Two of a quadcopter's four rotors turn anticlockwise seen from above, and this is their propeller.

- Each lifts 15.5 N in a loaded hover at about 9,000 rpm. At full throttle the motor gives 0.62 N m at 13,600 rpm, and up to 39 N of lift is expected.
- The motor has a 5 mm shaft standing 16.5 mm above a serrated seat 14 mm across. It is threaded M5 from 5 mm above the seat. A flanged lock nut, 7.1 mm high, goes on top and must be fully engaged.
- The motor's body is 37.2 mm across; its rim lies 3 mm below the seat.
- The next rotor's axis is 273 mm away and carries a propeller of the same diameter. Keep at least 15 mm between them.
- It must run true without balancing weights.
- Owners break them, so they must be cheap. 2,000 a year.

A cheap twisted blade in these numbers is an injection moulding, and glass-filled nylon, PA6-GF30, gives it stiffness. The diameter is 254 mm, which leaves 19 mm to the next disc. Three blades give the lift at lower speed than two of the same shape.

The pitch is 127 mm. The blade stands at 26° at 42 mm radius, where it is widest at 22.6 mm seen from above, and flattens to 9° at the tip. Inside 42 mm the angle stays constant; true pitch there would stand the blade up and drive its trailing edge down into the motor. Thickness, measured vertically, falls from 4.4 mm at the root to about 1.3 mm at the tip, which puts the material where lift and spin load it most. The trailing edge keeps 0.7 mm so that it fills.

The hub is 18 mm across and 9.1 mm high. With the nut that makes 16.2 mm of the shaft's 16.5 mm. The 5 mm bore fits the shaft and centres the propeller. Six pockets from below leave walls of about 1.7 mm to the bore and the rim, so the thick hub cools without sinking. Its sides have 1° of draft both ways from mid-height.

CAD program (CadQuery, mm):

```python
"""Propeller CCW."""

import math
import cadquery as cq

DRAFT = 1
PROP_D, PROP_PITCH, BLADES = 254, 127, 3
HUB_D, HUB_H, HUB_BORE = 18, 9.1, 5  # the standard hub for an M5 propeller shaft; the reamed bore centres it
HUB_POCKETS, HUB_POCKET_D, HUB_POCKET_R, HUB_POCKET_DEPTH = 6, 3, 5.7, 6.5
BLADE_ROOT = 5
BLADE_NOSE_Z = 7.4  # height of the leading edge
BLADE_CAMBER, BLADE_LAND = 0.04, 0.7
FULL_PITCH_R = 42  # further in, the blade keeps the angle that it has here
TIP_R = 6
BLADE_ROWS = [(2, -5, 5, 4.4), (12, -6.9, 8.4, 4.4), (22, -8.2, 10.2, 4.3), (32, -9.8, 11.3, 4.1), (42, -10.6, 12, 3.8), (52, -9.9, 12.3, 3.5), (62, -8.9, 12.3, 3.2),
              (72, -7.9, 12, 2.9), (82, -6.9, 11.4, 2.6), (92, -5.9, 10.4, 2.3), (102, -4.9, 9.1, 2), (112, -4, 7.1, 1.7), (122, -3.1, 4.7, 1.4), (132, -2.2, 2, 1.1)]


def camber_line(row, s):
    """y and z of the blade's mean line at s, from 0 at the leading edge to 1 at the trailing edge."""
    radius, trail, lead, _ = row
    width, slope = lead - trail, PROP_PITCH / (2 * math.pi * max(radius, FULL_PITCH_R))
    return lead - s * width, BLADE_NOSE_Z + width * (4 * BLADE_CAMBER * s * (1 - s) - s * slope)


def aerofoil(row):
    points = []
    for k in range(-6, 7):
        s = (k / 6) ** 2
        y, z = camber_line(row, s)
        points.append(cq.Vector(row[0], y, z + k / 6 * (1.3 * (row[3] - BLADE_LAND / 2) * (1 - s) + BLADE_LAND / 2)))
    skin = cq.Edge.makeSpline(points, parameters=[float(i) for i in range(len(points))])
    return cq.Wire.assembleEdges([skin, cq.Edge.makeLine(points[-1], points[0])])


def make_propeller_ccw():
    tip = PROP_D / 2
    outline = (
        cq.Workplane("XY", origin=(0, 0, -HUB_H))
        .polyline([(tip - TIP_R, 5), (tip - TIP_R, 20), (BLADE_ROOT, 20), (BLADE_ROOT, -20), (tip, -20), (tip, 5 - TIP_R)])
        .radiusArc((tip - TIP_R, 5), -TIP_R)
        .close()
        .extrude(3 * HUB_H)
    )
    blade = cq.Workplane(obj=cq.Solid.makeLoft([aerofoil(row) for row in BLADE_ROWS])).intersect(outline)

    lean = HUB_H / 2 * math.tan(math.radians(DRAFT))
    propeller = (
        cq.Workplane("XZ")
        .polyline([(HUB_BORE / 2, 0), (HUB_D / 2 - lean, 0), (HUB_D / 2, HUB_H / 2), (HUB_D / 2 - lean, HUB_H), (HUB_BORE / 2, HUB_H)])
        .close()
        .revolve(360, (0, 0, 0), (0, 1, 0))
    )
    for i in range(BLADES):
        propeller = propeller.union(blade.rotate((0, 0, 0), (0, 0, 1), i * 360 / BLADES))

    pocket = cq.Solid.makeCone(HUB_POCKET_D / 2, HUB_POCKET_D / 2 - 0.15, HUB_POCKET_DEPTH)
    pockets = (
        cq.Workplane("XY")
        .polarArray(HUB_POCKET_R, 0, 360, HUB_POCKETS)
        .eachpoint(lambda loc: pocket.moved(loc))
    )
    return propeller.cut(pockets)


result = make_propeller_ccw()
```
